- Hangs a safety hook under the top step of a folding ladder.
- Datum: the hook's pin, 6 mm, running across the ladder. The underside of the step's 0.6 mm steel floor is 12.4 mm above it.
- On the pin, side by side: the hook, 3 mm thick, and a coil spring 16.3 mm long. The hook swings 30 degrees. One leg of the spring pushes up against this part.
- Room: 11 mm ahead of the pin and 20 mm behind it. Nothing may hang more than 18 mm below it.
- Load: the hook pulls down with 300 N when someone stands on the step's front edge.
- The step is painted once this part is in place.
- 60,000 a year.

A pin held at one end would tilt under the hook, so the plate is a U with a lug on each side. The lugs are 21 mm apart, which takes the 3 mm hook and the 16.3 mm coil with 1.7 mm to spare.

The hook runs close to one lug, which takes nearly 90% of the pull: 265 N on 6 x 1.5 mm is 29 MPa. That is little, but the pull also bends the back of the U. With the welds midway between the lugs, the 265 N acts 11.25 mm to the side of them, and the pilot hole leaves a section of 22 x 1.5 mm there, which makes 361 MPa. DC01 may yield at 140 MPa and would bend, so the plate must be made of HC420LA, still 1.5 mm thick. That yields at 420 MPa or more, and it still forms and welds well.

The back of the U lies flat under the step's floor and is spot-welded there before painting, so no rivet head comes through where people stand. It also gives the spring's leg something solid to push on. A 3 mm hole in the middle of the back serves as a pilot in the progressive die.

The plate runs from 10 mm ahead of the pin to 15 mm behind it, and the lugs end 10 mm below. Thin floor sheet may still dent at the welds, so that needs a pull test.

The model, in FreeCAD:

```python
"""Latch plate. The origin lies on the pin's axis, which runs along z; y is up and x runs toward the back of the step."""

import FreeCAD as App
import Part
from FreeCAD import Vector

PAN_T = 0.6
RECESS = 1
PIVOT_DROP = 17
LATCH_RISE = 3
PLATE_T, PLATE_R, PLATE_GAP, PLATE_L, PLATE_EDGE, PLATE_PILOT = 1.5, 1.5, 21, 25, 10, 3
HOLE = 6.4
FLOOR_Z = PIVOT_DROP - RECESS
Z_TOP = FLOOR_Z - PAN_T
PLATE_TOP = Z_TOP - LATCH_RISE


def plate_block(top, width, radius):
    """A block about the latch's pin, from the lugs' free edge to top, rounded along the back."""
    block = Part.makeBox(PLATE_L, PLATE_EDGE + top, width, Vector(-PLATE_EDGE, -PLATE_EDGE, -width / 2))
    # The two top edges that run along x
    edges = [
        e for e in block.Edges
        if e.CenterOfMass.y > top - 0.001 and abs(e.CenterOfMass.z) > width / 2 - 0.001
    ]
    return block.makeFillet(radius, edges)


# The sheet: a lug, the back under the pan's floor, and the other lug
plate = plate_block(PLATE_TOP, PLATE_GAP + 2 * PLATE_T, PLATE_R + PLATE_T).cut(
    plate_block(PLATE_TOP - PLATE_T, PLATE_GAP, PLATE_R)
)

pin_hole = Part.makeCylinder(HOLE / 2, 2 * PLATE_GAP, Vector(0, 0, -PLATE_GAP))
pilot = Part.makeCylinder(
    PLATE_PILOT / 2,
    4 * PLATE_T,
    Vector(PLATE_L / 2 - PLATE_EDGE, PLATE_TOP - 2 * PLATE_T, 0),
    Vector(0, 1, 0),
)

result = plate.cut(pin_hole).cut(pilot)
Part.show(result)
```
